In a telescopic column, each tube's lower end needs a piece that closes the gap to the next tube and keeps that tube from sliding out. This one serves the third tube; one per column, 60 a year.
- Third tube: eight-sided, 134 mm across flats, corners cut by 28 mm, wall 4 mm. Its end has four M6 threads at x and y ±48.4 mm.
- Fourth tube, sliding inside: 106 mm across flats, corners cut by 24 mm.
- Four rollers, two on each of two adjoining sides of the fourth tube, stand 0.5 to 7 mm out from its faces and 13.8 mm to each side of the middle. At full extension they come down on this piece. The column hangs on two ropes, and either holds it alone; if both fail, the rollers bring 800 N.
- It stays in view beside patients.

The piece is a flat eight-sided ring, laser-cut from 4 mm steel S700MC and painted. A flat part needs no tool, which suits 60 a year.

Its hole is 108 mm across flats, so the inner tube passes with 1 mm a side. The rollers reach 7 mm out from that tube, so 6 mm of each lands on the ring. Outside it measures 138 mm, a 2 mm lip that covers the tube's sawn end; the corners are rounded to 6 mm because people stand near it.

Four 6.6 mm holes match the tube's threads. Between two screws the ring is a beam 15 mm wide. With 800 N shared by four rollers, each brings 200 N, 34.6 mm from a screw: 6,900 N mm over 15 x 4²/6 = 40 mm³ gives 173 MPa. Even with no fall, ropes that fail let the load go at once, which doubles the stress to 346 MPa. Aluminium 5052 yields at about 190 MPa: it would just hold a resting load, but is too weak by nearly half for this one. So the ring is of steel S700MC, which yields at 700 MPa, twice what it bears here. It weighs 212 g, 140 g more than in aluminium. A fall would bend this too; only the two ropes guard against it.

The model, in CadQuery:

```python
"""Column collar 3, of steel S700MC."""

import math
import cadquery as cq

TUBES = ((190, 32), (162, 30), (134, 28), (106, 24), (78, 18))  # across flats, corner cut
COLLAR_T = 4
CLEAR = {3: 3.4, 4: 4.5, 5: 5.5, 6: 6.6, 8: 9, 10: 11, 12: 12.5}


def cos(degrees):
    return math.cos(math.radians(degrees))


def octagon(width, depth, cut):
    a, b = width / 2, depth / 2
    return [(a, cut - b), (a, b - cut), (a - cut, b), (cut - a, b), (-a, b - cut), (-a, cut - b), (cut - a, -b), (a - cut, -b)]


def prism(points, radius):
    return cq.Workplane("XY").polyline(points).close().extrude(-COLLAR_T).edges("|Z").fillet(radius)


def tube_ports(k):
    across, cut = TUBES[k]
    reach = (across - cut) / 2 - 6.5 * cos(45)
    return [(i * reach, j * reach) for i in (-1, 1) for j in (-1, 1)]


def column_collar(k):
    (across, cut), (inner, inner_cut) = TUBES[k], TUBES[k + 1]
    return (
        prism(octagon(across + 4, across + 4, cut + 1), 6)
        .cut(prism(octagon(inner + 2, inner + 2, inner_cut + 0.5), 5))
        .pushPoints(tube_ports(k))
        .hole(CLEAR[6])
    )


result = column_collar(2)
```
